Six AA cells lie side by side behind an opening in a toy vehicle's underside. This part closes it. Datum: middle of the opening, z = 0 at the underside, z up.
- Opening: 60.2 mm (x) by 96 mm (y), 2.4 mm deep, with an extension 22 mm wide out to y = 59.5.
- Beyond y = -48 the body's floor is 2.4 mm thick. The wall that stands on its edge has three gaps 10.6 mm wide, at x = -18, 0 and 18, from z = 2.4 to 5, with room behind to y = -55.
- At (0, 53.5) an M3 insert lies from z = 8.6 to 12.6, above a pocket 9.9 mm across and 4.2 mm deep. Its M3x10 screw has a 5.6 x 2.4 mm head and a 2.2 mm waist 6 mm long.
- The undone screw must stay on this part; done up, it may not stand proud.
- A fingernail gets in through a 10 mm notch beyond y = 59.5.
- Cells: up to 14.5 mm across, 15 mm apart in y, axes at z = 9.7, 23 g each.
- 50,000 a year.

The door must hang on one side, screw down on the other and keep its screw. I mould it in ABS as a 2.4 mm plate that fills the opening flush, with 0.25 mm of gap all round.

Three tabs, 10 mm wide and 1.8 mm thick, reach through the gaps and lap 5.5 mm over the floor. They stand 0.25 mm clear of it, so the door can swing in.

At the screw the plate dips into a cup 2.6 mm deep, which sinks the 2.4 mm head. The cup's 1.6 mm floor is tapped M3. The screw is run through this thread once, and then its thin waist hangs there and its thread can't slip back out.

Five ribs, 3.2 mm high, stand between the cells and stiffen the plate along x. In y, over the 101.5 mm from the floor's edge to the screw, the bare plate carries the cells: their 1.4 N bend it by about 0.1 mm, which does no harm. Under the edge by the notch, a recess 8 mm wide leaves a 1.2 mm lip for the fingernail.

The model, in build123d:

```python
"""Battery door. The middle of the opening lies at x = -26.6 here; y and z are the brief's."""

import math
from build123d import *

WALL = 2.4
DRAFT = 0.75
RIB_DRAFT = 0.6
CELL_PITCH = 15
CELL_YS = [(k - 2.5) * CELL_PITCH for k in range(6)]
BAY_X = -26.6
BAY_L = 56.6
DOOR, DOOR_L, DOOR_W, DOOR_GAP, DOOR_NECK = WALL, BAY_L + 3.6, 96, 0.25, (22, 11.5)
DOOR_TABS, TAB_W, TAB_LAP, TAB_THICK = [BAY_X + 18 * k for k in (-1, 0, 1)], 10, 5.5, 1.8  # once undone, the door can sag to the ground, 10 below the underside, and that draws its tabs in by 3.2
DOOR_SCREW, DOOR_CUP, DOOR_WEB, NAIL_NOTCH = (BAY_X, 53.5), 4.2, 1.6, (10, 3)
DOOR_THREAD = 3
CUT = Mode.SUBTRACT


def slope(angle):
    return math.tan(math.radians(angle))


def post(d, root, tip, draft=DRAFT, mode=Mode.ADD):
    """A round boss or core pin along z: d across at its tip, wider toward its root."""
    wide = d / 2 + abs(tip - root) * slope(draft)
    with Locations((0, 0, (root + tip) / 2)):
        if draft:
            Cone(*((wide, d / 2) if root < tip else (d / 2, wide)), abs(tip - root), mode=mode)
        else:
            Cylinder(d / 2, abs(tip - root), mode=mode)


def rib(x, y, long, wide, root, tip, r=0, draft=RIB_DRAFT, mode=Mode.ADD):
    """A drafted rib, pad or pocket along z: long by wide at its tip, larger toward its root."""
    faces = []
    for z, grow in ((root, abs(tip - root) * slope(draft)), (tip, 0)):
        with BuildSketch(Plane(origin=(x, y, z))) as outline:
            RectangleRounded(long + 2 * grow, wide + 2 * grow, r + grow) if r else Rectangle(long + 2 * grow, wide + 2 * grow)
        faces.append(outline.sketch.face())
    loft(faces, ruled=True, mode=mode)


def door_plate(grow, root, tip, mode=Mode.ADD):
    """The outline of the door's recess, with the neck for the screw, grown by that much."""
    rib(BAY_X, 0, DOOR_L + 2 * grow, DOOR_W + 2 * grow, root, tip, 1.5 + grow, mode=mode)
    rib(BAY_X, DOOR_W / 2, DOOR_NECK[0] + 2 * grow, 2 * (DOOR_NECK[1] + grow), root, tip, 4 + grow, mode=mode)


ledge = WALL + DOOR_GAP
with BuildPart() as door:
    door_plate(-DOOR_GAP, 0, DOOR)
    rib(BAY_X, DOOR_W / 2 + DOOR_NECK[1], NAIL_NOTCH[0] - 2, 2.5, DOOR + 1, DOOR / 2, mode=CUT)  # a nail hooks under this edge
    with Locations(DOOR_SCREW):
        post(9.4, 0, DOOR_CUP, 2)
        post(6.2, 0, DOOR_CUP - DOOR_WEB, 2, CUT)
        post(DOOR_THREAD, DOOR_CUP - DOOR_WEB, DOOR_CUP, 0, CUT)  # tapped
    for x in DOOR_TABS:  # tabs that hook over the hull's floor
        rib(x, (2.6 + DOOR_GAP - DOOR_W) / 2, TAB_W, 2.6 - DOOR_GAP, DOOR, ledge, draft=0)
        rib(x, (2.6 - TAB_LAP - DOOR_W) / 2, TAB_W, 2.6 + TAB_LAP, ledge, ledge + TAB_THICK, draft=0)
    for y in CELL_YS[1:]:  # ribs between the cells
        rib(BAY_X, y - CELL_PITCH / 2, BAY_L - 8, 1.3, DOOR, DOOR + 3.2)

result = door.part
```
